In a robot fingertip, two floating plates stand on rubber pillars, and this part carries the pillars and limits the plates' travel. It is glued on a circuit board 13.4 mm wide, from x = 2.1 to 43.7, with 3 × 3 × 0.9 mm magnetic sensors at x = 13 and 33 on the centreline. Above each sensor hangs a 3.6 mm stem, its tip 2.1 mm over the board; the plates' undersides are 3.3 mm over it. Sideways travel must end near 0.6 mm and pressing at 0.5 mm, at about 135 N. The pillars, 5 mm wide with 2 mm spigots 0.7 mm long, stand at x = 7 and 19.4, y = ±4.1, and x = 27.7 and 38.3, y = ±4.3. M1.6 screws pass at (11.6, ±4.9) and (41.9, 1.5); 1.6 mm locating holes at (3.8, 0) and (41.6, 4.6) run through the board and 1.5 mm into the metal below. A rubber skin, 15 mm wide inside but narrower toward its round front (14.2 mm at x = 7.5), has a hem with a 13.6 mm opening to be held down. Yearly need: 600.

One moulding can locate the pillars, stop both plates and trap the skin. I use PBT with 30% glass, which is stiff and non-magnetic; everything draws in one direction, so the mould stays simple. The rings, their 2.8 mm deep bores and the pegs have 0.5° of draft, because parallel walls in a glass-filled plastic would drag in the mould. Rings and pegs narrow away from the deck, and the bores widen from 4.9 mm at the rings' tops to 4.95 mm at the board.

The deck is 0.8 mm thick, which puts the pillar seats 2.5 mm below the plates and leaves the 0.7 mm spigots clear of the board. At 14.6 mm wide it overlaps the hem by 0.5 mm a side and clears the skin's straight walls by 0.2 mm. Near x = 7.5, where the skin narrows, the deck is still 14.4 mm wide and pushes the wall out by just under 0.1 mm a side, which the soft rubber takes up.

Round each sensor stands a ring 2 mm high. Its top is 0.5 mm below the plate, and its 4.9 mm bore leaves the stem about 0.6 mm all round. The bore also clears the sensor's 4.2 mm diagonal.

Two 1.4 mm pegs, 2 mm long, pass through the board and 1 mm into the metal, so one pair locates all three. The spigot holes are 2.1 mm, with a lead-in.

The model, in FreeCAD:

```python
"""Carrier. The deck that the pillars stand on. It lies on the board alone, holds the skin's hem down and stops both plates. The board's top is at z = 8.5."""

import math

import FreeCAD as App
import Part
from FreeCAD import Vector

SEAM_FRONT = 7.5
CELL_X = {"bulb": 13, "shank": 33}
PILLAR_H = 2.5
PILLAR_GRID = {"bulb": (-6, 6.4, 4.1), "shank": (-5.3, 5.3, 4.3)}  # front, rear and side, from the sensor
PRESS_TRAVEL = 0.5
SPIGOT_HOLE = 2.1
LEAD_IN = 0.3
DECK, CARRIER_R, CARRIER_END, CARRIER_CORNER_R, ROOT_R = 0.8, 7.3, 43.7, 2, 0.2
RING_BORE, RING_D = 4.9, 6.5  # stops for the stem: the bore at the ring's top, the ring at its foot
BULB_SCREW, REAR_SCREW = (11.6, 4.9), (41.9, 1.5)  # one on each side of the front sensor, one at the rear end
SCREW_HOLE = 1.8
PEGS = [(3.8, 0), (41.6, 4.6)]
PEG_D = 1.4
PEG_H = 2
DRAFT_SLOPE = 0.00873  # 0.5 degrees, on rings, bores and pegs
BOW_X = 8.8  # centre of the round front of hem, board and carrier
BOARD = 1
SEAT_Z = SEAM_FRONT
BOARD_TOP = SEAT_Z + BOARD
DECK_Z = BOARD_TOP + DECK
RING_H = PILLAR_H - PRESS_TRAVEL
BULB_SCREWS = [(BULB_SCREW[0], side * BULB_SCREW[1]) for side in (-1, 1)]
SCREWS = [*BULB_SCREWS, REAR_SCREW]
PILLARS = {cell: [(front, -side), (rear, side), (front, side), (rear, -side)] for cell, (front, rear, side) in PILLAR_GRID.items()}
PILLAR_SPOTS = {cell: [(x + a, b) for a, b in PILLARS[cell]] for cell, x in CELL_X.items()}


def boat(radius, end, z, corner):
    """A plan with a round front about BOW_X and a square rear at end."""
    mid = corner * (1 - math.sqrt(0.5))
    curves = [
        Part.Arc(Vector(BOW_X, radius, z), Vector(BOW_X - radius, 0, z), Vector(BOW_X, -radius, z)),
        Part.LineSegment(Vector(BOW_X, -radius, z), Vector(end - corner, -radius, z)),
        Part.Arc(Vector(end - corner, -radius, z), Vector(end - mid, mid - radius, z), Vector(end, corner - radius, z)),
        Part.LineSegment(Vector(end, corner - radius, z), Vector(end, radius - corner, z)),
        Part.Arc(Vector(end, radius - corner, z), Vector(end - mid, radius - mid, z), Vector(end - corner, radius, z)),
        Part.LineSegment(Vector(end - corner, radius, z), Vector(BOW_X, radius, z)),
    ]
    return Part.Face(Part.Wire([curve.toShape() for curve in curves]))


carrier = boat(CARRIER_R, CARRIER_END, BOARD_TOP, CARRIER_CORNER_R).extrude(Vector(0, 0, DECK))
carrier = carrier.makeChamfer(LEAD_IN, [e for e in carrier.Edges if e.BoundBox.ZMin > DECK_Z - 0.1])

rings = [Part.makeCone(RING_D / 2, RING_D / 2 - RING_H * DRAFT_SLOPE, RING_H, Vector(x, 0, DECK_Z)) for x in CELL_X.values()]
carrier = carrier.fuse(rings).removeSplitter()
ring_feet = [
    e for e in carrier.Edges
    if isinstance(e.Curve, Part.Circle) and abs(e.Curve.Radius - RING_D / 2) < 1e-4 and abs(e.Curve.Center.z - DECK_Z) < 1e-4
]
carrier = carrier.makeFillet(ROOT_R, ring_feet)

pegs = [Part.makeCone(PEG_D / 2 - PEG_H * DRAFT_SLOPE, PEG_D / 2, PEG_H, Vector(x, y, BOARD_TOP - PEG_H)) for x, y in PEGS]
carrier = carrier.fuse(pegs).removeSplitter()
carrier = carrier.makeChamfer(LEAD_IN, [e for e in carrier.Edges if e.BoundBox.ZMax < BOARD_TOP - PEG_H + 0.1])

holes = []
for x in CELL_X.values():  # the bores widen toward the board
    holes.append(Part.makeCone(RING_BORE / 2 + (DECK + RING_H) * DRAFT_SLOPE, RING_BORE / 2, DECK + RING_H, Vector(x, 0, BOARD_TOP)))
for spots in PILLAR_SPOTS.values():
    for x, y in spots:
        holes.append(Part.makeCylinder(SPIGOT_HOLE / 2, DECK, Vector(x, y, BOARD_TOP)))
        holes.append(Part.makeCone(SPIGOT_HOLE / 2, SPIGOT_HOLE / 2 + LEAD_IN, LEAD_IN, Vector(x, y, DECK_Z - LEAD_IN)))
for x, y in SCREWS:
    holes.append(Part.makeCylinder(SCREW_HOLE / 2, DECK, Vector(x, y, BOARD_TOP)))

result = carrier.cut(holes).removeSplitter()
Part.show(result)
```
